Two brass poles stand side by side in the nose of an induction heating head, with up to 285 V at 1 MHz between them. This part keeps them apart, and keeps water, flux and spatter out of the transformer behind.

- Datum: the middle of the nose's front face; x right, y to the rear.
- Poles: 50 mm high. From y = 0 to 18 mm they are 2 mm apart, at x = ±1 mm; behind that they stand back to x = ±6.5 mm. At y = 36 mm their lugs cross the middle.
- Front plates on the poles, from y = -4 to 0 mm: also 2 mm apart, 53 mm high. The coil's holder closes the gap at y = -4 mm.
- The housing leaves 52.8 mm of height round the gap.
- It is put in between the poles before joints further back are soldered at 221 °C, and cannot be reached afterwards. It must not work loose.
- 200 a year.

PTFE sheds water and flux, hardly heats in a 1 MHz field and bears 260 °C, so the later soldering at 221 °C does not harm it. The piece is milled on a router from sheet.

Its front part is 2 mm thick and fills the gap between the poles. It is 52.4 mm high and stands 1.2 mm proud of them at top and bottom. There a film of dirt has to bridge 1.2 + 2 + 1.2 = 4.4 mm instead of 2 mm. Across the front edge, between the front plates, it is still 2 mm, so the open ends of their slot must be kept clean. The housing still has 0.2 mm of play at each end.

A tongue, 42 mm high, reaches 3.8 mm forward between the front plates and stops 0.2 mm short of the coil's holder. It closes their slot against water except at the ends.

From y = 18.2 to 35.8 mm the piece is 4 mm thick. This heel sits behind the front part of the right pole and before the lugs, with 0.2 mm of play at each, so it can move neither way and needs no screw or glue.

The part in OpenSCAD (millimetres):

```openscad
// Pole separator. Keeps the terminal blocks apart, and flux and spatter from the primary; x runs back from the nose's face,
// y up, and z to the right from the left pole's face, which is the brief's x = -1.
// Its tongue keeps water out of the slot between the nose plates, and its heel is caught between a block's front part and the lugs.

$fn = 96;

NOSE_L = 36;
POLE_GAP = 2;
NOSE_PLATE_T = 4;
BLOCK_H = 50;
BLOCK_FRONT = 18;
BLOCK_PLAY = 0.2;
SEPARATOR_H = BLOCK_H + 2.4;
SEPARATOR_HEEL = 4;
SEPARATOR_TONGUE = 42;
SEPARATOR_R = 2;
eps = 0.01;

SEPARATOR_HALF = [
    [BLOCK_PLAY - NOSE_PLATE_T, SEPARATOR_TONGUE / 2],
    [0, SEPARATOR_TONGUE / 2],
    [0, SEPARATOR_H / 2],
    [NOSE_L - BLOCK_PLAY, SEPARATOR_H / 2]
];
HEEL_FRONT = BLOCK_FRONT + BLOCK_PLAY;

module outline() {
    // Rounds only the inner corners, beside the tongue
    offset(r = -SEPARATOR_R) offset(delta = SEPARATOR_R)
        polygon(concat(
            [for (p = SEPARATOR_HALF) [p[0], -p[1]]],
            [for (i = [len(SEPARATOR_HALF) - 1 : -1 : 0]) SEPARATOR_HALF[i]]
        ));
}

module separator() {
    difference() {
        linear_extrude(height = SEPARATOR_HEEL) outline();
        translate([-NOSE_PLATE_T, -SEPARATOR_H, POLE_GAP])
            cube([HEEL_FRONT + NOSE_PLATE_T, 2 * SEPARATOR_H, SEPARATOR_HEEL - POLE_GAP + eps]);
    }
}

separator();
```
